We need the sealing sleeve for a hand-turned air valve on a rehabilitation glove, 100,000 a year. A plug turns 90° inside it.

Measure from the crossing of the air passage and the plug's axis, z upward. The housing's seat is 6.6 mm across at z = 0 and the plug 5 mm; both widen upward at 0.6° a side. The seat's floor is at z = -3.2, and a collar on the plug closes the space at z = 4.3. The air passage is 2.1 mm across, runs along x through housing and plug, and must stay clear.

A groove in the seat, on the -y side, is 1.3 mm wide and reaches a radius of 3.75 mm at the floor, and its sides spread upward at 0.6° too; use it to keep the sleeve's openings in line. The valve holds 110 kPa and 60 kPa of suction. It is assembled with PFPE grease, and the user's other hand must turn it easily.

The gap between plug and seat is 0.8 mm. I make the wall 0.95 mm, so it is squeezed by 16%: enough to seal both ways, yet light to turn with grease. Liquid silicone moulds this thin wall well, and parting the tool at the sleeve's end keeps that joint's flash off the sealing faces. The two air holes need side pins, which can still leave flash at the holes' rims: fit the pins closely, and remove any flash before assembly.

Rubber keeps its volume, so the squeezed sleeve grows in length from 5.4 to about 6.3 mm. The space is 7.5 mm long, which leaves room for that.

The growth also lifts the two air holes, because the sleeve stands on the floor. They are therefore 2.8 mm across and centred 0.35 mm low. Once squeezed they span about z = -1.5 to 1.8 and clear the 2.1 mm passage.

A rib 1.2 mm wide at the floor and 1.3 mm at its top runs the full length and sits in the housing's groove, so the turning plug cannot drag the holes out of line.

The part in CadQuery (millimetres):

```python
"""Valve seal. A sleeve in PFPE grease, squeezed 16% between plug and body: it grows to 6.3 long, fills 84% of its gland's length, and holds the plug with some 25 N mm."""

import math
import cadquery as cq

VALVE_D = 9.4
SEAT_D = 6.6
SEAT_FLOOR = -3.2
PLUG_D = 5
PLUG_TAPER = 0.6
SEAL_H, SEAL_SQUEEZE, SEAL_GRIP, SEAL_KEY = 5.4, 0.12, 0.03, (1.2, 0.5)
SEAL_PORT, SEAL_PORT_Z = 2.8, -0.35  # wide and low enough to leave the passage clear as the squeezed sleeve grows


def valve_cone(diameter, low, high):
    """A drafted round of the valve; it has that diameter on the passage's axis."""
    radius = lambda z: diameter / 2 + z * math.tan(math.radians(PLUG_TAPER))
    return (
        cq.Workplane("XZ")
        .polyline([(0, low), (radius(low), low), (radius(high), high), (0, high)])
        .close()
        .revolve(360, (0, 0), (0, 1))
    )


def valve_passage(reach, bore):
    return (
        cq.Workplane("XY")
        .polyline([(-reach, 0), (-reach, bore / 2 + reach * 0.01), (0, bore / 2), (reach, bore / 2 + reach * 0.01), (reach, 0)])
        .close()
        .revolve(360, (0, 0), (1, 0))
    )


def seal_key(top):
    """The rib that keeps the seal's holes in line with the ports."""
    height = top - SEAT_FLOOR
    width, depth = SEAL_KEY[0], 2 * SEAL_KEY[1] - 0.2
    spread = 2 * height * math.tan(math.radians(PLUG_TAPER))
    return (
        cq.Workplane("XY", origin=(0, -SEAT_D / 2, SEAT_FLOOR))
        .rect(width, depth)
        .workplane(offset=height)
        .rect(width + spread, depth + spread)
        .loft()
    )


SEAL_TOP = SEAT_FLOOR + SEAL_H

seal = (
    valve_cone(SEAT_D + 2 * SEAL_GRIP, SEAT_FLOOR, SEAL_TOP)
    .union(seal_key(SEAL_TOP))
    .cut(valve_cone(PLUG_D - 2 * SEAL_SQUEEZE, SEAT_FLOOR, SEAL_TOP))
    .cut(valve_passage(VALVE_D / 2, SEAL_PORT).translate((0, 0, SEAL_PORT_Z)))
)

result = seal
```
